- Purpose: keep dirt in the bowl of a pool vacuum while its water drains through a hole in the floor.
- Datum: centre of the drain, z 0 on top of the raised ring round it.
- Ring to seal on: 37.6 inside, 42 outside diameter.
- Two bosses level with the ring, 6.4 diameter, at x ±24, with pilot holes for 2.9 mm screws.
- Filter cloth to be carried: polyester disc, 39 diameter, 0.3 thick, 0.18 mm openings.
- A rubber valve stem below reaches z −2.5.
- Load: wet dirt and about 60 mm of water, about 1 N.
- Chlorinated water. 60,000 needed a year.

The cloth is limp and has to be held all round its edge without a gap for grit. Glue would be one more step and could let go in chlorinated water, so the frame is moulded round the cloth. The two halves of the mould clamp the disc, and the plastic closes over its outer 3 mm. PP is cheap, flows easily at this size and takes no harm from pool water.

The frame is a flat ring, 43 mm outside and 33 inside, so it covers the seat and leaves most of the drain open. It is 3 mm thick with the cloth in its middle plane. The piece is therefore the same on both faces and cannot be fitted upside down. The cloth's middle ends up 1.5 mm above the seat, and its underside 3.85 mm clear of the valve's stem.

Two ears, 8 mm wide, reach out to the bosses, each with a 3.3 mm hole for its screw.

The part in build123d (millimetres):

```python
"""Drain screen. Here z 0 is the cloth's middle plane, 1.5 above the top of the ring that the screen sits on."""

from build123d import *

CLEAR = 3.3
DRAIN_D = 36
DRAIN_EAR = 24
SCREEN_T = 3
MESH_T = 0.3
DRAIN_MESH_D = DRAIN_D + 3


def make_drain_mesh():
    with BuildPart() as mesh:
        Cylinder(DRAIN_MESH_D / 2, MESH_T)
    return mesh.part


with BuildPart() as screen:
    with BuildSketch():
        Circle(DRAIN_D / 2 + 3.5)
        SlotCenterToCenter(2 * DRAIN_EAR, 8)
        Circle(DRAIN_D / 2 - 1.5, mode=Mode.SUBTRACT)
        with GridLocations(2 * DRAIN_EAR, 0, 2, 1):
            Circle(CLEAR / 2, mode=Mode.SUBTRACT)
    extrude(amount=SCREEN_T / 2, both=True)
    add(make_drain_mesh(), mode=Mode.SUBTRACT)

result = screen.part
```
